A 3 mm motor lead has to be held where it enters a loose coil that winds and unwinds as the wrist turns. No movement may pass this point. You are designing the loose half of the clamp.

The fixed half is a seat 22 mm wide and 12 mm long with half a channel for the lead. Datum: the lead's axis at the end that faces the coil. There are 2.3 mm pilot holes, 9 mm deep, 7 mm to each side of the axis and 6 mm along. The lead leaves straight into the coil, but at the other end it turns through a right angle 12 mm before the seat.

A side plate stands 13 mm from the lead's axis, over the clamp, and screw heads must fit under it. The pull is only a few newtons. 50 a year, indoors of the forearm, dry.

The pull is small, so what matters is an even grip that doesn't cut the lead. The piece is a small saddle of sintered PA12, for which 50 a year needs no tool.

Its half channel makes a 2.7 mm bore with the seat, a tenth under the lead. The last 4 mm at the end away from the coil flare at 6 mm radius, because the lead comes round a corner there and would otherwise bend over an edge. The coil end stays plain, since the lead runs straight.

Ears 5 mm thick reach 11 mm to each side, as wide as the seat, with 3.4 mm holes over its pilots. The back over the lead rises to 5.5 mm and needs no relief for the screw heads, which clear it by nearly 2 mm. With the heads on, the clamp stands about 7.5 mm high under the plate at 13 mm. It is 11.7 mm long.

CAD program (FreeCAD, mm):

```python
"""Lead clamp."""

import math
import FreeCAD as App
import Part
from FreeCAD import Vector

Y = Vector(0, 1, 0)
Z = Vector(0, 0, 1)
SIDES = (1, -1)  # left, right
CLEAR = {2.9: 3.4, 3: 3.4, 4: 4.5, 4.2: 4.5, 5: 5.5, 6: 6.6, 6.3: 6.6, 8: 9, 10: 11}
SQUEEZE, CLAMP_L, CLAMP_EAR = 0.6, 12, 5  # cable clamps: their bore is so much under the cable, or a tenth of a thin one
CLAMP_MOUTH = (4, 6)  # length and radius of its rounded end
CLAW_LEAD = 3


def bore(shape, points, way, d, depth):
    return shape.cut([Part.makeCylinder(d / 2, depth, at, way) for at in points])


def clamp_screws(d, y=0):
    return [Vector(s * (d / 2 + 5.5), y, CLAMP_L / 2) for s in SIDES]


def gripped(d):
    return d - min(SQUEEZE, d / 10)


def bell_mouth(z, d, grip, flare, r):
    """A cable's channel: it grips up to the given height, and opens from there along an arc of radius r."""
    neck = gripped(d) / 2
    rim = neck + r - math.sqrt(r**2 - flare**2)
    half = math.asin(flare / r) / 2
    start, end = Vector(neck, 0, z), Vector(rim, 0, z + flare)
    middle = Vector(neck + r - r * math.cos(half), 0, z + r * math.sin(half))
    outline = Part.makePolygon([
        start,
        Vector(neck, 0, z - grip),
        Vector(0, 0, z - grip),
        Vector(0, 0, z + flare),
        end,
    ])
    arc = Part.Arc(end, middle, start).toShape()
    profile = Part.Face(Part.Wire(outline.Edges + [arc]))
    return profile.revolve(Vector(0, 0, 0), Z, 360)


def clamp_channel(d):
    grip = CLAMP_L - CLAMP_MOUTH[0]
    return bell_mouth(grip, d, grip, *CLAMP_MOUTH)


d = CLAW_LEAD
height = CLAMP_L - 0.3

ears = Part.makeBox(d + 19, CLAMP_EAR, height, Vector(-d / 2 - 9.5, 0, 0.3))
corners = [
    e for e in ears.Edges
    if abs(e.BoundBox.ZLength - height) < 0.01 and abs(e.CenterOfMass.y - CLAMP_EAR) < 0.01
]
ears = ears.makeFillet(2, corners)
hump = Part.makeCylinder(d / 2 + 4, height, Vector(0, 0, 0.3), Z, 180)

clamp = ears.fuse(hump).removeSplitter()
clamp = clamp.cut(clamp_channel(d))
clamp = bore(clamp, clamp_screws(d), Y, CLEAR[2.9], CLAMP_EAR)
clamp = bore(clamp, clamp_screws(d, CLAMP_EAR), Y, 6, d)

result = clamp.removeSplitter()
Part.show(result)
```
